In a rotary liquid valve, a soft rotor is pressed on a ceramic face and must lie flat on it even when the shaft is slightly out of square. This part passes the force from shaft to rotor and allows that tilt.
- Shaft: a cup 18 mm across with a flat floor.
- Rotor: flat back, 17.9 mm across, standing 2 mm above the cup's floor. Its sealing face is 17.3 mm across.
- Three 2 mm pins rise 4.2 mm from the floor at 5 mm radius, at 60°, 180° and 285°. They go on into the rotor and drive it, so no torque is asked of this part.
- Force: 220 N along the axis, steady.
- Tilt: 0.1 mm across the rotor, without opening its face.
- A leak of dilute acid may reach it.
- 600 a year.

The part has to carry 220 N and still roll a little, so one side is flat for the rotor and the other has a crown of 60 mm radius that stands on the cup's floor. I turn it from 316, which resists a leak better than 303.

A tilt of 0.1 across 17.9 mm moves the contact point 60 × 0.0056 = 0.34 mm. At 220 N that is 75 N·mm, and with pin friction I allow 100. The rotor's face starts to open at about 220 × 17.3 / 8 = 480 N·mm, so it stays shut.

The plate is 17.8 across, 0.1 clear of the cup a side, and 2 thick at the middle. The crown leaves 1.3 at the edge. The pin holes are 2.3, so the pins do not hold the plate against rocking. The contact spot is small, under 1 mm across by estimate, so the crown will bed in slightly at first.

The part in CadQuery (millimetres):

```python
"""Rocker plate. Backs the rotor, and rocks on its crown until the rotor lies flat on the stator."""

import math
import cadquery as cq

ROCKER_D, ROCKER_T, ROCKER_CROWN, ROCKER_HOLE_D = 17.8, 2, 60, 2.3  # a wedge of 0.1 across the face costs 100 N mm, of the 480 that would open it
DRIVE_PIN_R = 5
DRIVE_PIN_ANGLES = (60, 180, 285)


def polar(radius, angle):
    return radius * math.cos(math.radians(angle)), radius * math.sin(math.radians(angle))


def crown_rise(radius):
    return ROCKER_CROWN - math.sqrt(ROCKER_CROWN ** 2 - radius ** 2)


DRIVE_PIN_AT = [polar(DRIVE_PIN_R, a) for a in DRIVE_PIN_ANGLES]

rocker = (
    cq.Workplane("XZ")
    .moveTo(0, 0)
    .threePointArc((ROCKER_D / 4, crown_rise(ROCKER_D / 4)), (ROCKER_D / 2, crown_rise(ROCKER_D / 2)))
    .lineTo(ROCKER_D / 2, ROCKER_T)
    .lineTo(0, ROCKER_T)
    .close()
    .revolve(360, (0, 0, 0), (0, 1, 0))
    .faces(">Z")
    .workplane(origin=(0, 0, ROCKER_T))
    .pushPoints(DRIVE_PIN_AT)
    .hole(ROCKER_HOLE_D)
)

result = rocker
```
